The inner bone of a cord-closed finger on a child's artificial hand swings 90 degrees at the knuckle and carries a fingertip link that swings a further 100 degrees on a 2.5 mm pin 26 mm ahead of the knuckle's axis; 400 are needed a year. At the knuckle it carries a 4 mm bush and turns between palm cheeks 10.6 mm apart, under a hood 14.2 mm wide and 5.1 mm above the axis, with a recess there 7.8 mm wide and 6.8 mm in radius, while the fingertip link's tongue is 7.4 mm wide and 3.4 mm in radius. A return spring sits at each joint (5.6 mm wide and 5.7 mm across at the knuckle), each resting a 6 mm leg in this part; an 0.8 mm cord must pass 5.5 mm below the knuckle's axis and 3 mm below the other, and 30 N may push the fingertip backward, 54 mm from the knuckle.

The backward push decides the shape: 30 × 54 = 1620 N mm must be stopped at the knuckle within a few millimetres of the pin. A spur 7.2 mm wide and 6.5 mm in radius on the link's back meets the hand in the hood's recess, at about 20 MPa. At the far end the link's back shoulder stops the fingertip link.

The part is sintered in PA12, because the curved cord channel and spring pockets inside it could not be moulded simply. The knuckle end is a tongue 10 mm wide, with a 5.9 mm slot for the spring and a reamed bore for the bush. The other end is a fork with an 8 mm gap, whose cheeks grip the pin. The cord channel is 1.8 mm wide and leaves the link at both ends over lips of 2 mm radius. At the fingertip link's joint the cord meets no edge from open to shut. Nor does it at the knuckle, where the lip's centre lies 1.3 mm behind the stop face, measured along the link: the round reaches a slope of 72 degrees to the link, and with the knuckle shut the cord needs about 62. With 0.3 mm, which is enough at the other end, the round ends at 51 degrees, but the cord comes out of the hand at 72 to 79 degrees; from about 75 degrees of swing it is then bent over a sharp edge, which frays it.

CAD program (build123d, mm):

```python
"""Finger link."""

import math
from collections import namedtuple
from functools import cache
from build123d import *

Groove = namedtuple("Groove", "centre r w z guide_d")
FINGER_GROOVE, THUMB_GROOVE = Groove((2, 0.8), 8, 3.3, 35.45, 2.6), Groove((0, 0), 6, 1.4, 31.9, 1.8)
LEAD_IN = 0.3
CORD_D = 0.8
CHANNEL_D = 1.8
LIP_R, LIP_SET = 2, 0.3  # every mouth in the hand is rounded so; the round's centre lies just behind the joint's stop face
KNUCKLE_LIP_SET = 1  # a link's lip at the knuckle lies so much further back: its round must reach the slope of the cord from the hand
Style = namedtuple("Style", "barrel_r tongue slot bush_d wire coil_r drawn wound")
KNUCKLE_HINGE = Style(4, 10, 5.9, 4, 0.6, 2.55, 10, 43)
OUTER_HINGE = Style(3.4, 7.4, 4.1, 3.6, 0.4, 2.25, 37.5, 115)  # 2.7 N mm open, 6.2 N mm and 1060 MPa shut
SPRING_LEG = 6
JOINT_GAP = 0.3
SPUR_R, SPUR_W = 6.5, 7.2  # the spur is a knuckle's open stop
PIN_D = 2.5
PIN_CHAMFER = 0.2
SPRING_BACK = 0.02  # by which nylon closes behind a drill or reamer
HINGE_PIN = 12.5
SHORT_PIN = 11.5
LINK_BACK, LINK_OVERRUN, LITTLE_GIRTH = 4.8, 4.5, 0.87
FINGER_ROOT, FINGER_WAIST = (-6.5, 6.5, -8, LINK_BACK, 2.6), (-6.6, 6.6, -8.1, LINK_BACK, 2.3)
THUMB_ROOT, THUMB_WAIST = (-6.5, 6.5, -11.4, LINK_BACK, 2.6), (-6.1, 6.1, -9.5, LINK_BACK, 2.3)
SHOULDER_R = 0.4  # the links' edges at the outer joint
MIDDLE_SECTION, LITTLE_SECTION = (-6.5, 6.5, -7.5, 5.2, 3.4), (-6, 6, -6.7, 5.2, 3.4)  # at the outer joint; its back is the open stop
OUTER_FINGER_Y = 22.1
Digit = namedtuple("Digit", "name seat inner outer girth rest bent travel levers groove", defaults=(37, 1, 0, (10, 37.5), (90, 100), (5.5, 3), FINGER_GROOVE))
KNUCKLE_AXIS = Pos(58.3, -3.1, 6.8) * Rot(2, 0, 0) * Rot(0, 0, -1)
THUMB_AXIS = Pos(22, 20, -23.5) * Rot(187, 0, 0) * Rot(0, 0, 1.5)
INDEX = Digit("index", KNUCKLE_AXIS * Pos(0, OUTER_FINGER_Y, 0) * Rot(0, -17.5, 0), 26)
LITTLE = Digit("little", KNUCKLE_AXIS * Pos(0, -OUTER_FINGER_Y, 0) * Rot(0, -18, 0), 20.5, 35, LITTLE_GIRTH)
THUMB = Digit("thumb", THUMB_AXIS * Rot(0, -54, 0), 22, 34, 1, 16, (15, 0), (60, 70), (8.3, 3), THUMB_GROOVE)


def polar(radius, degrees):
    return radius * math.cos(math.radians(degrees)), radius * math.sin(math.radians(degrees))


def fan(radius, start, end):
    """The corners of a sector about the origin."""
    return [(0, 0), *(polar(radius, start + (end - start) * k / 6) for k in range(7))]


def evened(rows, count):
    """Rows at even steps, on curves that pass through the given ones without overshoot."""
    steps = [math.hypot(b[0] - a[0], max(abs(v - u) for u, v in zip(a[1:5], b[1:5]))) for a, b in zip(rows, rows[1:])]
    rates = [[(v - u) / h for u, v in zip(a, b)] for a, b, h in zip(rows, rows[1:], steps)]
    slopes = [rates[0], *([2 * p * q / (p + q) if p * q > 0 else 0 for p, q in zip(a, b)] for a, b in zip(rates, rates[1:])), rates[-1]]
    for i in range(count):
        s, k = i * sum(steps) / (count - 1), 0
        while k < len(steps) - 1 and s > steps[k]:
            s, k = s - steps[k], k + 1
        t, h = s / steps[k], steps[k]
        yield [(1 + 2 * t) * (1 - t) ** 2 * a + t * (1 - t) ** 2 * h * p + t * t * (3 - 2 * t) * b + t * t * (t - 1) * h * q
               for a, b, p, q in zip(rows[k], rows[k + 1], slopes[k], slopes[k + 1])]


def outline(x, y0, y1, z0, z1, fullness):
    """The closed section of one row."""
    points = []
    for k in range(20):
        c, s = polar(1, 18 * k - 126)
        r = (abs(c) ** fullness + abs(s) ** fullness) ** (-1 / fullness)
        points.append(Vector(x, (y0 + y1 + (y1 - y0) * r * c) / 2, (z0 + z1 + (z1 - z0) * r * s) / 2))
    return Wire([Edge.make_spline(points, periodic=True, parameters=list(range(21)))])


def lofted(rows, wall=0.0, count=12):
    """A smooth solid through the rows, or the room that a wall leaves inside it."""
    rows = [(x, y0 + wall, y1 - wall, z0 + wall, z1 - wall, n) for x, y0, y1, z0, z1, n in rows]
    return Solid.make_loft([outline(*row) for row in evened(rows, count)])


def bore(d, z0, z1):
    """A hole along Z with a lead-in at both mouths."""
    r = d / 2
    with BuildPart() as part:
        with BuildSketch(Plane.XZ):
            Polygon((0, z0), (r + LEAD_IN, z0), (r, z0 + LEAD_IN), (r, z1 - LEAD_IN), (r + LEAD_IN, z1), (0, z1), align=None)
        revolve(axis=Axis.Z)
    return part.part


def spring_pocket(style, way):
    """Room for a spring's coil and for the leg that points along way * X"""
    roof = style.coil_r + style.wire / 2
    with BuildPart() as part:
        with BuildSketch(Plane.XZ):
            Circle(roof + 0.35)
            end = way * (SPRING_LEG + 1)
            Polygon(*[(0, -roof), (end, roof - 1.3), (end, roof), (0, roof)][::way], align=None)
        extrude(amount=style.slot / 2, both=True)
    return part.part


Flexion = namedtuple("Flexion", "style rest drawn shut lever")


def knuckle_of(digit):
    return Flexion(KNUCKLE_HINGE, 0, digit.bent[0], digit.travel[0], digit.levers[0])


def outer_joint_of(digit):
    return Flexion(OUTER_HINGE, digit.rest, digit.rest + digit.bent[1], digit.rest + digit.travel[1], digit.levers[1])


def lip(joint, way, x=0.0):
    """The centre of the round over which the cord leaves a link, ahead of the pin at x or behind it."""
    depth = joint.lever + CORD_D / 2 + LIP_R
    return Vector(x + way * (depth * math.tan(math.radians(joint.shut / 2)) + LIP_SET), 0, -depth)


def cord_channel(rear, front, end):
    """From a link's pin to x = end. Its floor runs over the lips with these centres"""
    roof, run = LIP_R + CHANNEL_D, front - rear
    with BuildPart() as part:
        with BuildSketch(Plane.XZ):
            with BuildLine():
                FilletPolyline((0, rear.Z + roof), (rear.X - 1, rear.Z + roof), (front.X - 1, front.Z + roof), (end, front.Z + roof), radius=roof)
                Polyline((end, front.Z + roof), (end, front.Z - LIP_R), (front.X, front.Z), (rear.X, rear.Z), (0, rear.Z - LIP_R), (0, rear.Z + roof))
            make_face()
            with Locations((rear.X + run.X / 2, rear.Z + run.Z / 2)):
                SlotCenterToCenter(run.length, 2 * LIP_R, rotation=math.degrees(math.atan2(run.Z, run.X)), mode=Mode.SUBTRACT)
        extrude(amount=CHANNEL_D / 2, both=True)
    return part.part


def fork_waste(joint, within=None):
    """What is taken from the end of a link, or from the palm, to leave two cheeks and both stops."""
    style = joint.style
    with BuildPart() as part:
        with BuildSketch(Plane.XZ):
            Polygon(*fan(30, -90 - joint.shut / 2, 90 - joint.rest / 2), align=None)
            Circle(style.barrel_r, mode=Mode.SUBTRACT)
        extrude(amount=12, both=True)
        if within:
            add(within, mode=Mode.INTERSECT)
        with BuildSketch(Plane.XZ):
            Circle(style.barrel_r + JOINT_GAP)
        extrude(amount=style.tongue / 2 + JOINT_GAP, both=True)
        add(spring_pocket(style, -1), rotation=(0, joint.drawn - style.drawn, 0))
    return part.part


@cache
def tongue_waste(joint):
    """What is taken from the root of a link to leave a tongue, slotted for the spring and bored for its bush."""
    style, behind = joint.style, (90 + joint.rest / 2, 270 + joint.shut / 2)
    with BuildPart() as part:
        with BuildSketch(Plane.XZ):
            Polygon(*fan(30, *behind), align=None)
            Circle(style.barrel_r, mode=Mode.SUBTRACT)
        extrude(amount=12, both=True)
        for side in (1, -1):
            with BuildSketch(Plane.XZ.offset(side * style.tongue / 2)):
                Circle(style.barrel_r + JOINT_GAP)
            extrude(amount=side * 6)
        with BuildSketch(Plane.XZ):
            Polygon(*fan(6, *behind), align=None)
        extrude(amount=style.slot / 2, both=True)
        add(spring_pocket(style, 1))
        add(Plane.XZ * bore(style.bush_d - SPRING_BACK, -style.tongue / 2, style.tongue / 2))
    return part.part


def slimmed(rows, girth, shift=0.0):
    """Rows of a slimmer digit, moved along X; the back keeps its height over the pin."""
    return [(x + shift, y0 * girth, y1 * girth, z1 + (z0 - z1) * (1 + girth) / 2, z1, n) for x, y0, y1, z0, z1, n in rows]


def spur(gap=0.0):
    """The stop on the back of a knuckle, or with a gap the room in which it swings under the hood"""
    with BuildPart() as part:
        with BuildSketch(Plane.XZ):
            Circle(SPUR_R + gap)
            Polygon(*fan(2 * SPUR_R, 30, 90 if gap else 105), align=None, mode=Mode.INTERSECT)
        extrude(amount=SPUR_W / 2 + gap, both=True)
        fillet(part.edges().filter_by(GeomType.CIRCLE), 0.8)
    return part.part


def pin_hole(length):
    """The tight bore along Y of a fork, with a lead-in beyond each end of its pin."""
    r, end = (PIN_D - SPRING_BACK) / 2, length / 2
    half = [(r, end - PIN_CHAMFER), (r + LEAD_IN, end - PIN_CHAMFER + LEAD_IN), (r + LEAD_IN, end + 3), (0, end + 3)]
    with BuildPart() as part:
        with BuildSketch():
            Polygon(*half, *((x, -y) for x, y in half[::-1]), align=None)
        revolve(axis=Axis.Y)
    return part.part


def joint_section(digit):
    return LITTLE_SECTION if digit is LITTLE else MIDDLE_SECTION


def link_lips(digit):
    return [lip(knuckle_of(digit), 1) + (KNUCKLE_LIP_SET, 0, 0), lip(outer_joint_of(digit), -1, digit.inner)]


def shoulders(link, x):
    """The edges on which a link's skin ends round the joint at x."""
    skin = link.faces().filter_by(GeomType.BSPLINE).sort_by_distance((x, 0, LINK_BACK))[0]
    return [edge for edge in skin.edges() if min(abs(corner.X - x) for corner in edge.vertices()) < OUTER_HINGE.barrel_r]


def inner_link(digit):
    length = digit.inner
    root, waist = (THUMB_ROOT, THUMB_WAIST) if digit is THUMB else (FINGER_ROOT, FINGER_WAIST)
    rows = [*slimmed([(-LINK_OVERRUN, *root), (length / 2, *waist)], digit.girth), (length, *joint_section(digit)), (length + LINK_OVERRUN, *joint_section(digit))]
    with BuildPart() as part:
        add(lofted(rows, count=8))
        Cylinder(KNUCKLE_HINGE.barrel_r, KNUCKLE_HINGE.tongue, rotation=(90, 0, 0))
        add(spur())
        add(tongue_waste(knuckle_of(digit)), mode=Mode.SUBTRACT)
        with Locations((length, 0, 0)):
            add(fork_waste(outer_joint_of(digit)), mode=Mode.SUBTRACT)
            fillet(shoulders(part.part, length), SHOULDER_R)
            add(pin_hole(SHORT_PIN if digit is LITTLE else HINGE_PIN), mode=Mode.SUBTRACT)
        add(cord_channel(*link_lips(digit), length), mode=Mode.SUBTRACT)
    return part.part


@cache
def make_finger_link():
    return inner_link(INDEX)


result = make_finger_link()
```
